At low pressure a cold cathode gauge may wait long for its first electron. An earthed point close to the anode can release one by its strong field; this part provides it.

Heights count down from the underside of the metal ring that carries the part.

- **Support:** the ring's underside is flat from Ø14.4 to Ø18.3, and earthed.
- **Target:** a disc Ø11 on the anode, at 2.9 kV, with its upper face 3.24 below the ring. Leave a gap of 0.25 mm above that face.
- **Keep clear:** a guard ring, Ø10 to Ø11.6, ends 1 mm above the ring's underside. The anode itself is Ø2, on the axis.
- **Room:** inside a Ø19 bore, on one side of the axis only; the other side is taken.
- **Surroundings:** high vacuum, next to a magnetic field that must stay undisturbed. No mechanical load.
- **Quantity:** 3,000 a year.

A gap of 0.25 mm at 2.9 kV gives 2.9 / 0.25 = 11.6 kV/mm, and a sharp edge raises the field locally. The part is therefore a strip 0.3 mm thick, laser cut and bent once, with its edges left sharp. 304 suits the vacuum and hardly disturbs the magnetic field.

The foot lies flat on the ring and overlaps it by 1.8 mm, enough for spot welds. From there it runs inward, 1 mm below the guard ring, and turns down through 90° with an inner radius of 0.3 mm.

The leg ends 2.99 mm below the ring, which leaves the 0.25 mm to the disc. It stands between 4.9 and 5.2 mm from the axis. At 3 mm wide its outer corners reach 5.4 mm, just inside the disc's 5.5, so the whole end edge faces metal. The anode rod is 3.9 mm away, so the strongest field stays at the disc.

CAD program (build123d, mm):

```python
"""Axial striker.

The solid's origin is the foot's outer end, on the ring's underside; x runs inward to the anode's axis at x = 9, and z points up.
LEDGE_Z, RING_Z (the ring's underside) and DISC_Z count up from the gauge's flange face.
"""

from build123d import *

LEDGE_Z = 68
SPIGOT_H = 2
DISC_D, DISC_T, DISC_Z = 11, 0.76, 62
STRIKER_GAP, STRIKER_W, STRIKER_T, STRIKER_R, STRIKER_HEEL = 0.25, 3, 0.3, 0.3, 9
RING_Z = LEDGE_Z - SPIGOT_H


def striker_path(leg_r, tip_z):
    """A foot on the feedthrough ring, and a leg whose inner face stands leg_r from the anode's axis."""
    bend = STRIKER_R + STRIKER_T
    return STRIKER_HEEL - leg_r - bend, -90, RING_Z - tip_z - bend


STRIKER = dict(width=STRIKER_W, t=STRIKER_T, r=STRIKER_R, start=(0, -STRIKER_T / 2))
AXIAL_STRIKER = dict(STRIKER, path=striker_path(DISC_D / 2 - 2 * STRIKER_T, DISC_Z + DISC_T + STRIKER_GAP))


def strip(path, width, t, r, start, heading=0):
    with BuildPart() as leaf:
        with BuildSketch(Plane.XZ):
            with BuildLine():
                run = PolarLine(start, path[0], heading)
                for angle, length in zip(path[1::2], path[2::2]):
                    run = JernArc(run @ 1, run % 1, r + t / 2, angle)
                    run = PolarLine(run @ 1, length, direction=run % 1)
            trace(line_width=t)
        extrude(amount=width / 2, both=True)
    return leaf.part


result = strip(**AXIAL_STRIKER)
```
